A robot's hopper floor is pulled up by two ropes and sinks by its own weight. At each side it needs a piece that follows a vertical guide.

- Guide: bare 25.4 mm square aluminium tube, its inner face 13.3 mm outside the floor's side plate.
- The side plate takes two M5 screws, 22 mm above and below the part's centre. It ends 58 mm below that centre.
- A tube of the same size runs forward from the guide, its top 30 mm below the part's centre when the floor is down. The floor rests there. Its inner face is flush with the guide's.
- The ropes pull 250 mm either side of the floor's middle and 72 mm behind the guides' centre line, 160 N in all, 700 N at stall. One may go slack.
- Travel 927 mm at 1 m/s, without grease.
- Guides may be 1 mm out of place sideways.
- Two 10 x 3 mm magnets, 12 mm above and below centre, face the guide on one side.

Two a year.

If one rope goes slack, the other pulls 250 mm off centre and the floor tries to jam like a drawer. Against that alone, the slider must be longer than 2 x friction x 250. At a friction of 0.3 that is 150 mm, so the slider is 170 mm long.

But the rope also pulls 72 mm behind the guides, and against that only the 60 mm cheeks hold. Together, friction can reach 2 x 0.3 x (250 / 170 + 72 / 60) = 1.6 times the pull, so with two separate ropes the floor can jam when one is slack. If the motor then stalls, 700 x 250 / 170 = 1030 N bends the 82 mm of back below the side plate to 84 MPa, and acetal yields at about 65. So the floor's designer is asked to make the two ropes one, 5 mm thick, led down one side, through the floor's hollow rear bar and up the other. A 24 mm pulley, pinned into each end of that bar, turns it 250 mm from the middle. Inside the bar the rope still pulls 72 mm behind the guides, and it keeps clear of the battery, which comes out just below.

Both sides then pull nearly alike, and the 72 mm cost at most 2 x 0.3 x 72 / 60 = 0.72 of the pull in friction. If each pulley holds back a tenth, the sides differ by 73 N at stall. Over the slider's 170 mm that makes 73 x 250 / 170 = 107 N, which bends the back to only 9 MPa and adds 2 x 0.3 x 107 / 700 = 0.09 to the friction. At 0.81 of the pull, the floor still runs.

Acetal runs dry on bare aluminium and mills easily. The piece is sawn from bar, and a channel 26.4 mm wide is milled to embrace three faces of the guide, with 0.5 mm of play on each side. The back is 12.3 mm thick, which leaves 1 mm for the guide's error.

The channel's cheeks are only 60 mm high. The front one's lower end lands on the tube that stops the floor, while the back alone runs on down past it.

Two M5 holes are tapped through the back. Between them are two pockets of 9.9 mm, a press fit for the magnets, 3.5 mm deep so that these sit 0.5 mm below the running face. Both sliders are made alike, though only one gets magnets.

The part in FreeCAD (millimetres):

```python
"""Slider. A channel along y that embraces three faces of its guide; +y points down, where only its back runs on.
The origin is the brief's centre: midway between the two screws, on the face that meets the side plate."""

import FreeCAD as App
import Part
from FreeCAD import Vector

Z = Vector(0, 0, 1)
TUBE = 25.4
SIDE_Y = 305  # from the floor's middle to the guide's centre line
IN_Y = SIDE_Y - TUBE / 2
SLIDER_W, SLIDER_H, SLIDER_Y, SLIDER_DEPTH, SLIDER_SCREWS = 40, 60, 279, 30, 22
SLIDER_PLAY, SLIDER_END_PLAY = 0.5, 1  # along x and z, for a welded frame
SLIDER_L = 170  # its back reaches down past the tube that stops the floor, against jamming sideways
MAGNET, MAGNET_H, MAGNET_SUNK = 10, 3, 0.5
MAGNET_GRIP = MAGNET - 0.1
SLIDER_MAGNETS = (-12, 12)  # one above the other, the same pole outward, so that a switch stays closed at the stop


def drill(part, at, way, d, depth):
    """A hole in the part that is being built."""
    return part.cut(Part.makeCylinder(d / 2, depth, at, way))


def drill_blind(part, at, way, d, depth):
    """It ends in the drill's point."""
    hole = Part.makeCylinder(d / 2, depth, at, way)
    point = Part.makeCone(d / 2, 0, 0.3 * d, at + way * depth, way)
    return part.cut(hole.fuse(point))


SLIDER_FLOOR = IN_Y - SLIDER_END_PLAY - SLIDER_Y

slider = Part.makeBox(SLIDER_W, SLIDER_H, SLIDER_DEPTH, Vector(-SLIDER_W / 2, -SLIDER_H / 2, 0))
channel_w = TUBE + 2 * SLIDER_PLAY
slider = slider.cut(
    Part.makeBox(channel_w, SLIDER_H, SLIDER_DEPTH, Vector(-channel_w / 2, -SLIDER_H / 2, SLIDER_FLOOR))
)
back = Part.makeBox(SLIDER_W, SLIDER_L - SLIDER_H, SLIDER_FLOOR, Vector(-SLIDER_W / 2, SLIDER_H / 2, 0))
slider = slider.fuse(back).removeSplitter()
for way in (-1, 1):
    slider = drill(slider, Vector(0, way * SLIDER_SCREWS, 0), Z, 5, SLIDER_FLOOR)
for y in SLIDER_MAGNETS:
    slider = drill_blind(slider, Vector(0, y, SLIDER_FLOOR), -Z, MAGNET_GRIP, MAGNET_H + MAGNET_SUNK)

result = slider
Part.show(result)
```
